This plate closes the worktop round a quick dump rinser and carries it. Datum: the rinser's centre, z = 0 on the worktop.

- Support: two upright walls, 12 thick, with inner faces at x = ±154 and tops at z = -15.
- Neighbouring plates meet it at x = ±160 and y = -264; a wall stands at y = 290.
- The rinser's body passes through: x ±142, y -145 to 205. Two plug heads on its sides, at y = 190, reach x = ±143. Its flange lies on top: x ±157, y -180 to 225.
- The full rinser weighs about 180 N.
- A hose union with an M20 × 1.5 thread, 12 long, screws in at (-115, -208).
- A 12.7 mm tube passes at (-130, 255).
- Spilled water and dilute acid must run through into the sump below.
- The plate must lift out once the rinser is gone.
- 40 a year.

The plate has to fill its place, yet lift out. I leave 0.5 mm to each seam and to the rear wall, which gives 319 × 553 mm and a 5.5 mm seat on each supporting wall. PP sheet, 15 mm thick, reaches from those walls to the worktop and stands dilute acid.

The window is 288 × 354 mm: 2 mm clear of the rinser's sides, 1.2 mm at its front corners and 1 mm at the plug heads. That leaves only 15.5 mm at each side, but these strips lie at the supporting walls, so the flange's load goes almost straight down.

The hose union's thread is cut into the plate itself. The tube gets a 20 mm hole, so it need not line up exactly. Eleven 8 mm drain holes lie in front of and behind the flange, where the plate is open to spills. One routing set-up cuts it all; the thread is tapped afterwards.

CAD program (OpenSCAD, mm):

```openscad
// Middle rear deck.

$fn = 96;

T = 12; // white PP sheet
XO = 650;
XI = XO - T;
CORNER = 4;
STEP_Y = 290;
HOOD_Y = 850;
DECK = [890, 905];
SEAM_X = 160;
SEAM_Y = STEP_Y + T / 2;
DECK_PLAY = 0.5;
DECK_MIDDLE = [DECK_PLAY - SEAM_X, SEAM_X - DECK_PLAY];
DECK_REAR = [SEAM_Y + DECK_PLAY, HOOD_Y - DECK_PLAY];
DECK_HOLE = 8;
DECK_PITCH = 50;
DECK_FIRST = 590;
DECK_ROWS = [128, 178, 228, 278, 328, 778, 828];
WALL = 10;
RINSER = [0, 560];
JACKET = [132, 135];
JACKET_BACK = [[-JACKET[0] - WALL, JACKET[0] + WALL], [JACKET[1], JACKET[1] + WALL]];
RINSER_FLANGE = [[-157, 157], [-180, 225]];
SPRAY_BLOCK = [[-140, 140], [175, 205]];
SPRAY_FEED = [-40, 190];
DI_TAP = [-115, 352];
SMALL_GLAND = 20;
eps = 0.01;

function size(ends) = ends[1] - ends[0];
function about(half, middle = 0) = [middle - half, middle + half];
function grown(ends, by) = [ends[0] - by, ends[1] + by];
function polar(start, length, angle) = start + length * [cos(angle), sin(angle)];
function shifted(room, centre) = [for (k = [0, 1]) [room[k][0] + centre[k], room[k][1] + centre[k]]];
function lies_in(p, u, v) = u[0] < p[0] && p[0] < u[1] && v[0] < p[1] && p[1] < v[1];
function is_covered(p, covered) =
    len([for (c = covered) if (lies_in(p, grown(c[0], 6), grown(c[1], 6))) c]) > 0;

module span(u, v, r = 0) {
    translate([u[0], v[0]])
        offset(r = r) offset(delta = -r)
            square([size(u), size(v)]);
}

module holes(d, points) {
    for (p = points)
        translate(p) circle(d = d);
}

SPRAY_HEADING = 144;
SPRAY_RISER = polar(RINSER + SPRAY_FEED, 111, SPRAY_HEADING);

// A lift-out plate, perforated wherever nothing stands on it.
module deck_plate(u, v, window, covered) {
    x = grown(u, -12);
    y = grown(v, -12);
    places = [
        for (k = [0 : floor(2 * XI / DECK_PITCH) - 1], row = DECK_ROWS)
            let (p = [DECK_FIRST - k * DECK_PITCH, row])
                if (lies_in(p, x, y) && !is_covered(p, covered)) p
    ];

    // The board lies flat, its corner at the origin.
    translate([-u[0], -v[0], 0])
        difference() {
            linear_extrude(size(DECK)) span(u, v);
            translate([0, 0, -eps])
                linear_extrude(size(DECK) + 2 * eps) {
                    span(window[0], window[1], CORNER);
                    holes(DECK_HOLE, places);
                    holes(20, [SPRAY_RISER]);
                    holes(SMALL_GLAND, [DI_TAP]);
                }
        }
}

hole = shifted([grown(JACKET_BACK[0], 2), grown([-JACKET_BACK[1][1], SPRAY_BLOCK[1][1]], 2)], RINSER);
covered = [
    shifted(RINSER_FLANGE, RINSER),
    for (p = [SPRAY_RISER, DI_TAP]) [about(16, p[0]), about(16, p[1])]
];

deck_plate(DECK_MIDDLE, DECK_REAR, hole, covered);
```
